A motor's encoder needs an IP65 enclosure that also carries its cable socket. Taking the motor's flat rear face as datum, a 73.5 mm spigot 2.5 mm high centres the part, four M4 screws sit evenly on a 94 mm circle, the first at 53° from the horizontal, and a 1.5 mm nitrile sheet gasket seals the joint; inside, the encoder and its wire loop reach 35.4 mm from the axis and 47.6 mm back. The socket points up with its centre 23.5 mm behind the datum: it has a 38 mm square flange, M3 screws 30 mm apart, a 24 mm tail and a 1 mm gasket, and everything but the socket must stay inside the motor's 110 mm square. Yearly need: 20,000.

One A380 die casting gives a closed drum, screw lugs and a socket pad in a single draw, with 0.7° of draft outside and 1.4° inside.

- The drum is 51 mm long with a 2.5 mm end wall, which leaves 0.9 mm behind the wire loop. Its side wall starts at 2.4 mm.
- The foot is relieved by 1.2 mm inside the lugs. The lugs meet bare metal while the 1.5 mm gasket is squeezed by 20%.
- The pad is hollow underneath, with a rail on each side about 10 mm thick. The M3 holes are drilled 8.3 mm deep and so stay blind, and no water can follow a thread inside.
- The pad is milled 0.8 mm down round four 5.2 mm lands, which stop the socket's flange and earth its shell.
- Flat pads and fins run along the draw, so they need no slides.

The part in FreeCAD (millimetres):

```python
"""Encoder cover. z = 0 is the motor's rear face; z runs backward along the shaft, and y points up."""

import FreeCAD as App
import Part
from FreeCAD import Vector
from math import cos, radians, sin, sqrt, tan

FRAME = 110
STACK = 90  # the 6 Nm length; each Nm less takes 15 off the stack and the housing
STOCK = 0.6  # on the machined faces of the die castings
DRAFT = 1
TAP_DRILL = {3: 2.5, 4: 3.3, 5: 4.2, 6: 5}
CLEAR = {3: 3.4, 4: 4.5, 5: 5.5}
GASKET_GAP = 1.2
FLANGE_T = 12
HOUSING_LENGTH = STACK + 54
SHIELD_AT = FLANGE_T + HOUSING_LENGTH
SHIELD_T = 12
COVER_SCREW_R = 47
COVER_SCREW_ANGLE = 53
COVER_LUG_D = 11
MOTOR_LENGTH = STACK + 129
COVER_AT = SHIELD_AT + SHIELD_T
COVER_LENGTH = MOTOR_LENGTH - COVER_AT
COVER_D, COVER_DRAFT, COVER_ROUND = 78.8, 0.7, 1.5
COVER_BORE, COVER_CORE_DRAFT, COVER_END_T = 74, 1.4, 2.5
COVER_RIM_D, COVER_RIM_T = 85, 5
COVER_RELIEF_R = 44
COVER_RELIEF_W = 45
FIN_LENGTH, FIN_REACH, FIN_T, FIN_ROUND, FIN_ROOT = 41, 41.4, 2.8, 1.1, 0.6
FINS = (-13.3, 13.3, 19.7, 26)  # across each side, as a pinwheel
SIDE_PAD_W = 16.4
PAD_W, PAD_TOP, PAD_LENGTH, PAD_WALL = 40.8, 54, 44, 3
PAD_RAIL, PAD_HOLE_D = (8.5, 9.5), 25
SIGNAL_AT = SHIELD_AT + 35.5
SOCKET = 38
SOCKET_HOLES = 30
SOCKET_GAP = 0.8
SOCKET_LAND_D = 5.2  # bare metal round each screw, which also earths the shell


def slope(degrees):
    return tan(radians(degrees))


def polar(r, degrees):
    return r * cos(radians(degrees)), r * sin(radians(degrees))


def circle_of(r, count, start=0):
    return [polar(r, start + k * 360 / count) for k in range(count)]


def line(a, b):
    return Part.LineSegment(a, b).toShape()


def arc(a, b, c):
    return Part.Arc(a, b, c).toShape()


def outline(corners, z, inset=0):
    """A wire at z through square corners (x, y, radius), counterclockwise, moved inward by inset."""
    turns = []
    for k, (x, y, r) in enumerate(corners):
        at = Vector(x, y, z)
        before, after = corners[k - 1], corners[(k + 1) % len(corners)]
        u = (Vector(before[0], before[1], z) - at).normalize()
        v = (Vector(after[0], after[1], z) - at).normalize()
        way = 1 if v.cross(u).z > 0 else -1  # -1 at an inner corner
        at = at + (u + v) * (way * inset)
        r = r - way * inset
        turns.append((at + u * r, at + (u + v) * (r * (1 - sqrt(0.5))), at + v * r))
    edges = []
    for turn, following in zip(turns, turns[1:] + turns[:1]):
        edges += [arc(*turn), line(turn[2], following[0])]
    return Part.Wire(edges)


def tapered(corners, height, degrees, spare=0):
    """A drafted block on the foot of the casting, with some spare length at both ends."""
    lower = outline(corners, -STOCK - spare, -spare * slope(degrees))
    upper = outline(corners, -STOCK + height + spare, (height + spare) * slope(degrees))
    return Part.makeLoft([lower, upper], True, True)


COVER_HOLES = circle_of(COVER_SCREW_R, 4, COVER_SCREW_ANGLE)
SOCKET_CORNERS = [(i * SOCKET_HOLES / 2, j * SOCKET_HOLES / 2) for i, j in ((1, 1), (-1, 1), (-1, -1), (1, -1))]
SOCKET_THREAD = (3, 6.8, 8.3)
PAD_CENTRE = SIGNAL_AT - COVER_AT
COVER_BLADES = [  # (side, across, width, reach); the socket's pad takes the place of those on top, but for the last
    (turn, across, width, FIN_REACH) for turn in (0, 90, 180, 270) for across, width in [(0, SIDE_PAD_W), *[(a, FIN_T) for a in FINS]] if turn != 90 or across > PAD_W / 2
]


def blade(turn, across, width, reach, length):
    """A fin or pad, from well inside the drum's wall out to its reach."""
    root = COVER_BORE / 2 - 12
    low, high = across - width / 2, across + width / 2
    corners = [(x, y, FIN_ROUND) for x, y in ((root, low), (reach, low), (reach, high), (root, high))]
    slab = Part.makeBox(2 * FRAME, 2 * FRAME, length + STOCK, Vector(-FRAME, -FRAME, -STOCK))
    block = tapered(corners, length + STOCK, COVER_DRAFT, 3).common(slab)
    return block.rotated(Vector(0, 0, 0), Vector(0, 0, 1), turn)


def cover_rim(z, inset=0):
    """The outline of the cover's foot, with its four screw lugs."""
    r, half = COVER_RIM_D / 2 - inset, COVER_LUG_D / 2 - inset
    round_r = 2 + inset
    # centre of the rounding between lug and rim, along and across the lug
    far, across = COVER_RIM_D / 2 + 2, COVER_LUG_D / 2 + 2
    along = sqrt(far ** 2 - across ** 2)
    centre = Vector(along, across, 0)
    middle = centre + (Vector(0, -1, 0) - centre * (1 / far)).normalize() * round_r
    on_rim = centre * (r / far)
    edges = []
    for k in range(4):
        angle = COVER_SCREW_ANGLE + 90 * k
        c, s = polar(1, angle)

        def at(u, v):
            return Vector(u * c - v * s, u * s + v * c, z)

        edges += [
            arc(at(on_rim.x, -on_rim.y), at(middle.x, -middle.y), at(along, -half)),
            line(at(along, -half), at(COVER_SCREW_R, -half)),
            arc(at(COVER_SCREW_R, -half), at(COVER_SCREW_R + half, 0), at(COVER_SCREW_R, half)),
            line(at(COVER_SCREW_R, half), at(along, half)),
            arc(at(along, half), at(middle.x, middle.y), at(on_rim.x, on_rim.y)),
            arc(at(on_rim.x, on_rim.y), Vector(*polar(r, angle + 45), z), at(on_rim.y, on_rim.x) if False else at(-(-on_rim.y), on_rim.x)),
        ]
    return Part.Wire(edges)


def cover_room():
    """The mouth of the room under the socket's pad, between two rails for its screws."""
    half, roof = PAD_W / 2 - PAD_WALL, PAD_TOP - PAD_WALL
    inner, under = PAD_W / 2 - PAD_RAIL[0], PAD_TOP - PAD_RAIL[1]
    side = [(half, 0, 2), (half, under, 2), (inner, under, 1), (inner, roof, 2)]
    return side + [(-x, y, r) for x, y, r in side[::-1]]


def cover_casting():
    """The cover as it leaves the die, parted at its foot."""
    foot = Vector(0, 0, -STOCK)
    height = COVER_LENGTH + STOCK
    casting = Part.makeCone(COVER_D / 2, COVER_D / 2 - height * slope(COVER_DRAFT), height, foot)
    # a flat pad and four fins on each side
    blades = [blade(*b, FIN_LENGTH) for b in COVER_BLADES]
    blades.append(blade(90, 0, PAD_W, PAD_TOP + SOCKET_GAP + 1.5 * STOCK, PAD_LENGTH))
    casting = casting.multiFuse(blades).removeSplitter()
    drum = max(casting.Faces, key=lambda f: f.Area)
    casting = casting.makeFillet(FIN_ROOT, [e for e in drum.Edges if 0 < e.CenterOfMass.z < PAD_LENGTH + 0.1])
    casting = casting.makeFillet(COVER_ROUND, [max(casting.Edges, key=lambda e: e.CenterOfMass.z)])
    rim_t = COVER_RIM_T + STOCK
    rim = Part.makeLoft([cover_rim(-STOCK), cover_rim(COVER_RIM_T, rim_t * slope(2 * DRAFT))], True, True)
    casting = casting.fuse(rim).removeSplitter()
    depth = COVER_LENGTH - COVER_END_T
    bore = Part.makeCone(COVER_BORE / 2, COVER_BORE / 2 - (depth + STOCK) * slope(COVER_CORE_DRAFT), depth + STOCK, foot)
    bore = bore.makeFillet(COVER_ROUND, [max(bore.Edges, key=lambda e: e.CenterOfMass.z)])
    room = tapered(cover_room(), PAD_LENGTH + STOCK - COVER_END_T, COVER_CORE_DRAFT)
    return casting.cut(bore).cut(room)


def tapped(size, depth, drilled, mouth=0.3):
    """What a tapped hole takes out, from y = 0 down: a chamfered mouth, the thread, and the drilled core below."""
    r, core = size / 2, TAP_DRILL[size] / 2
    wall = [(0, 0), (r + mouth, 0), (r, -mouth), (r, -depth), (core, -depth), (core, -drilled), (0, -drilled), (0, 0)]
    profile = Part.Face(Part.makePolygon([Vector(x, y, 0) for x, y in wall]))
    return profile.revolve(Vector(0, 0, 0), Vector(0, 1, 0), 360)


top = PAD_TOP + SOCKET_GAP
part = cover_casting()
part = part.common(Part.makeBox(2 * FRAME, FRAME + top, FRAME, Vector(-FRAME, -FRAME, 0)))
part = part.cut(Part.makeCylinder(COVER_RELIEF_R, GASKET_GAP))
part = part.cut(Part.makeBox(COVER_RELIEF_W, FRAME, GASKET_GAP, Vector(-COVER_RELIEF_W / 2, 0, 0)))
for x, y in COVER_HOLES:
    part = part.cut(Part.makeCylinder(CLEAR[4] / 2, COVER_RIM_T, Vector(x, y, 0)))

# what is milled out under the socket's flange: the gasket's room, round four lands
seat = Part.makeBox(2 * SOCKET, SOCKET_GAP, 2 * SOCKET, Vector(-SOCKET, PAD_TOP, PAD_CENTRE - SOCKET))
for x, z in SOCKET_CORNERS:
    seat = seat.cut(Part.makeCylinder(SOCKET_LAND_D / 2, SOCKET_GAP, Vector(x, PAD_TOP, PAD_CENTRE + z), Vector(0, 1, 0)))
part = part.cut(seat)
part = part.cut(Part.makeCylinder(PAD_HOLE_D / 2, SOCKET_GAP + PAD_RAIL[1] + 2, Vector(0, top, PAD_CENTRE), Vector(0, -1, 0)))
for x, z in SOCKET_CORNERS:
    part = part.cut(tapped(*SOCKET_THREAD).translated(Vector(x, top, PAD_CENTRE + z)))

result = part.removeSplitter()
Part.show(result)
```
